- A robot's lifting column leaves its housing through a fixed throat ring. This part lengthens the narrow gap round the column, so that particles stay inside. A fan draws room air down through the gap.
- Datum: column axis, and the throat ring's flat shoulder as z 0.
- Throat ring: shoulder 120 mm across, with a neck of 102 mm outside and 98 mm inside that stands 6.7 mm high. The part is held on this neck and can be taken off.
- Column: 96 mm across, moves 300 mm up and down at up to 300 mm/s. It must never rub; the gap is to be 1 mm, as in the throat.
- The column's head, 104 mm across, comes down to z 27, and to z 25 when the end buffers are met. It is screwed on once this part is round the column, and must come off before the part can leave the column.
- Clean room air, 15 to 35 °C. No outside load.
- 200 a year.

Nothing loads this ring except its own clamp, so PVC is enough. It is turned from tube.

The lower 7 mm is bored to 102 mm and grips the neck. Above that the bore narrows to 98 mm, which carries the throat's 1 mm gap on for another 12 mm. The step stands 0.3 mm clear of the neck's top, so the collar rests squarely on the shoulder.

A 0.8 mm slit lets one M5 screw close the ring. Closing it fully would shrink the diameter by 0.8 / π = 0.25 mm, so bore and neck must match within that. The screw lies across the slit in a pocket cut into the rim, so its head ends about flush with the 130 mm outside diameter. It has about 10 mm of thread in the plastic, twice its diameter.

The collar is 19 mm high. That leaves 6 mm under the column's head when the buffers are met.

CAD program (OpenSCAD, mm):

```openscad
// Collar.
// Slit ring on the throat's neck: it lengthens the narrow gap round the column.

$fn = 96;

PITCH = 0.8; // M5
CLEAR = 5.5; // M5
EDGE = 0.5; // lead-in on turned edges
THROAT_BORE = 98;
NECK_D = 102;
NECK_H = 7;
COLLAR_D = 130;
COLLAR_H = 19;
COLLAR_SLIT = 0.8;
COLLAR_SEAT = 13.5;
COLLAR_NOTCH_X = 51.5;
COLLAR_NOTCH_R = 1.5;
COLLAR_SCREW_R = 58;
COLLAR_SCREW_Z = 12;
FRONT = [90, 0, 0];
BACK = [-90, 0, 0];
eps = 0.01;

module drill(point, way, d, depth) {
    translate(point) rotate(way) cylinder(d = d, h = depth);
}

// A blind thread; the core drill goes three pitches further.
module tap(point, way, m, depth) {
    drill(point, way, m, depth);
    drill(point, way, m - PITCH, depth + 3 * PITCH);
}

// Half section, with its square outside corners broken.
module section() {
    bore = THROAT_BORE / 2;
    neck = NECK_D / 2;
    rim = COLLAR_D / 2;
    polygon([
        [neck, EDGE], [neck + EDGE, 0],
        [rim - EDGE, 0], [rim, EDGE],
        [rim, COLLAR_H - EDGE], [rim - EDGE, COLLAR_H],
        [bore + EDGE, COLLAR_H], [bore, COLLAR_H - EDGE],
        [bore, NECK_H + EDGE], [bore + EDGE, NECK_H],
        [neck, NECK_H]
    ]);
}

module collar() {
    screw = [COLLAR_SCREW_R, 0, COLLAR_SCREW_Z];
    difference() {
        rotate_extrude($fn = 360) section();

        translate([0, -COLLAR_SLIT / 2, -eps])
            cube([COLLAR_D, COLLAR_SLIT, COLLAR_H + 2 * eps]);

        translate([COLLAR_NOTCH_X, COLLAR_SEAT, -eps])
            linear_extrude(COLLAR_H + 2 * eps)
                offset(r = COLLAR_NOTCH_R) offset(delta = -COLLAR_NOTCH_R)
                    square([30, 40]);

        drill(screw, BACK, CLEAR, COLLAR_SEAT + eps);
        tap(screw, FRONT, 5, 12);
    }
}

collar();
```
